Users hold a microscope objective by this outer cover when they screw it into the nosepiece.

Requirements, with heights forward from the nosepiece's face:

- It fits over the objective's body, which is 29 mm across up to height 6, then steps out to 30.3 mm. An M31 x 0.5 external thread runs from 31.2 to 45.2.
- A front cover, 32.2 mm across, takes the thread from 38.2 onward. The two should meet there without a visible step.
- The body's own shoulder must seat on the nosepiece, so this piece may not touch that face.
- It passes 0.6 N m from dry fingers to the body, both ways, without slipping.
- Nothing may exceed 38 mm in diameter.
- It is wiped with ethanol and used at 5 to 40 C.
- 3,000 are needed a year.

The torque has to reach the body without moving it, so the barrel screws on until an inner floor meets the body's step, and the thread is bonded. Over about 6.6 mm of engaged thread, 0.6 N m puts only 0.06 MPa on the adhesive.

The floor lies 5.8 mm inside the rear face, which leaves that face 0.2 mm clear of the nosepiece. A 30.35 mm bore centres the barrel on the 30.3 mm body.

It is turned from brass tube and finished in satin chrome, which stands wiping. Most of it is 32.2 mm across, to match the front cover. The grip rises to 34 mm over the last 15 mm, where the thread needs metal anyway. An 8 mm cutter mills 18 flutes, 0.45 mm deep, which run out through the chamfers at both ends. At the thread relief, 1.0 mm of wall remains under them.

The model, in CadQuery:

```python
"""Barrel, forward along +Z, with its rear face at z = 0, 0.2 mm forward of the nosepiece's face.

The constants that end in _Z count from 5 mm behind the nosepiece's face. The cell sleeve is the objective's body.
"""

import cadquery as cq

BODY_D = 32.2
EDGE = 0.2
FINE_PITCH = 0.5
RELIEF_W = 1.5
RELIEF_OVER = 0.1
BARREL_Z, BARREL_CHAMFER = 5.2, 0.5
GRIP_D, GRIP_Z, SEAM_Z = 34, 28.1, 43.2
GRIP_CHAMFER = (GRIP_D - BODY_D) / 2
FLUTES, FLUTE_D, FLUTE_DEPTH = 18, 8, 0.45
FLUTE_CIRCLE_R = (GRIP_D + FLUTE_D) / 2 - FLUTE_DEPTH
BARREL_PLAY, BARREL_THREAD_L, FLOOR_Z = 0.05, 8, 11
FLANGE_D, FLANGE_PLAY = 29, 0.1  # its rear face is the shoulder
TUBE_D = 30.3
BAND_D = 31
BAND_CORE = BAND_D - FINE_PITCH


def section(*corners):
    """The half section of a turned piece, from corners given as (diameter, height)."""
    return cq.Workplane("XZ").polyline([(d / 2, z) for d, z in corners]).close()


def band(d, z, length):
    """A round bore or recess."""
    return cq.Workplane("XY", origin=(0, 0, z)).circle(d / 2).extrude(length)


length, grip, floor = (z - BARREL_Z for z in (SEAM_Z, GRIP_Z, FLOOR_Z))
thread = length - BARREL_THREAD_L

barrel = (
    section((0, 0), (BODY_D, 0), (BODY_D, grip), (GRIP_D, grip + GRIP_CHAMFER),
            (GRIP_D, length - GRIP_CHAMFER), (BODY_D, length), (0, length))
    .revolve(360, (0, 0, 0), (0, 1, 0))
    .faces("<Z").edges().chamfer(BARREL_CHAMFER)
    .cut(band(FLANGE_D + FLANGE_PLAY, 0, floor))  # passes the cell sleeve's flange
    .cut(band(TUBE_D + BARREL_PLAY, floor, length))  # centres it on the cell sleeve
    .cut(band(BAND_CORE, floor, RELIEF_W))  # lets the cell sleeve's step seat
    .cut(band(BAND_D, thread, length))  # cell sleeve's thread
    .cut(band(BAND_D + RELIEF_OVER, thread - RELIEF_W, RELIEF_W))
)
# the rim of the flange's bore at the floor
barrel = (
    barrel.edges("%CIRCLE").edges(cq.selectors.RadiusNthSelector(0)).edges(">Z")
    .chamfer(EDGE)
)

flutes = (
    cq.Workplane("XY", origin=(0, 0, grip))
    .polarArray(FLUTE_CIRCLE_R, 0, 360, FLUTES)
    .circle(FLUTE_D / 2)
    .extrude(length)
)

result = barrel.cut(flutes)
```
